- Dark cover round a robot's elbow servo, seen between the two sides of the forearm. 1,000 a year, dry rooms.
- Datum: elbow axis, with the upper arm upright; distances to front, rear, up and down.
- Servo inside: 25 mm along the axis, 10 mm to front and rear, 24 up, 10 down. Plug and lead behind it need 12 mm.
- A metal disc closes the top, 27 mm up.
- Fixing point: a lug with an M2.5 thread, its rear face 22 mm behind and the thread 21 mm up.
- Forearm plates turn on both sides, 32.3 mm apart. The forearm's shell keeps outside a 22 mm radius; with the arm straight, its rear edge stands 13.5 mm below the axis; bent to 90°, its edge stands 13.5 mm ahead of the axis, about 20 mm up.
- A flat lead, 5.1 x 1.7 mm, leaves for the forearm at the front below, 12 mm to the robot's left of the middle on both arms.
- Load: touch only.

The forearm swings round this cover, so its front and underside follow an arc of 20.5 mm radius about the axis, inside the shell's 22 mm. Behind, it swells to 24 mm: with a 2 mm wall that leaves exactly the 12 mm that plug and lead need. Level with the shell's rear edge, 13.5 mm below the axis, it still keeps within 21.7 mm.

The tight spot is the crook. At full bend the forearm's edge comes to 13.5 mm, so the front wall pulls in to 12.3 mm there. That leaves 1.2 mm outside and 0.3 mm to the servo inside.

Moulded in painted ABS, the band is open at the top and both sides and is drawn along the axis. Both faces are drafted from the middle, so the wall thins from 2.0 to about 1.6 mm at its edges. It is 30.8 mm wide, 0.75 mm clear of each plate, and ends 0.3 mm under the disc in the middle. Its top edge has draft too: it falls by 0.18 mm to both sides, from 26.7 mm up in the middle to 26.5 mm. If it rose by as much, it would catch in the mould and leave only 0.12 mm under the disc there.

One screw through a drilled hole in the rear holds it on the lug. A 6 mm notch in one edge, 40° forward of the lowest point, lets the lead out.

The part in CadQuery (millimetres):

```python
"""Elbow band."""

import math
import cadquery as cq

UPPER_ARM = 127  # lift axis to elbow axis
SEAM = 0.3  # between the band and the metal disc over it
CLEAR = {2: 2.4, 2.5: 2.9, 3: 3.4, 4: 4.5, 5: 5.5}
UPPER_BLOCK = 80
DISC_Z = -17.5
DISC_T = 2.5
LUG_HOLE_Z = -26
BAND_W, BAND_R, BAND_T, BAND_NECK, BAND_WAY = 30.8, 20.5, 2, 12.3, 40  # the last: degrees forward to its notch
BAND_REAR = 24  # behind the elbow servo it leaves 12 mm: 5 for the plug, 7 for the flat lead's bend
WAY_D = 6

BAND_SEAT = (0, BAND_REAR - BAND_T, UPPER_ARM - UPPER_BLOCK + LUG_HOLE_Z)


def band_body(inset, wide, lean):
    """The band's outer or inner form, drafted both ways from its middle."""
    sections = []
    for x, less in ((-wide / 2, inset + lean), (0, inset), (wide / 2, inset + lean)):
        r, rear, neck, top = BAND_R - less, BAND_REAR - less, BAND_NECK - less, UPPER_ARM - UPPER_BLOCK + DISC_Z - DISC_T - SEAM + 2 * inset - less  # the outer form's top falls to both sides; the inner one stands out over it
        throat = (-neck, math.sqrt(r * r - neck * neck))
        half = rear * math.sqrt(0.5)
        outline = (
            cq.Workplane("YZ", origin=(x, 0, 0))
            .moveTo(*throat)
            .threePointArc((-r, 0), (0, -r))
            .threePointArc((half, rear - r - half), (rear, rear - r))
            .lineTo(rear, top)
            .lineTo(-neck, top)
            .close()
        )
        sections.append(outline.val())
    return cq.Workplane(obj=cq.Solid.makeLoft(sections, True))


def moulded_band():
    way = (
        cq.Workplane("XY")
        .box(2 * WAY_D, WAY_D, 4 * BAND_T)
        .translate((BAND_W / 2, 0, -BAND_R))
        .rotate((0, 0, 0), (1, 0, 0), -BAND_WAY)
    )
    return (
        band_body(0, BAND_W, 0.18)
        .cut(band_body(BAND_T, BAND_W + 2, -0.19))
        .cut(way)  # way for the wrist's cable
    )


screw_hole = cq.Workplane("XZ", origin=BAND_SEAT).circle(CLEAR[2.5] / 2).extrude(3, both=True)

result = moulded_band().cut(screw_hole)
```
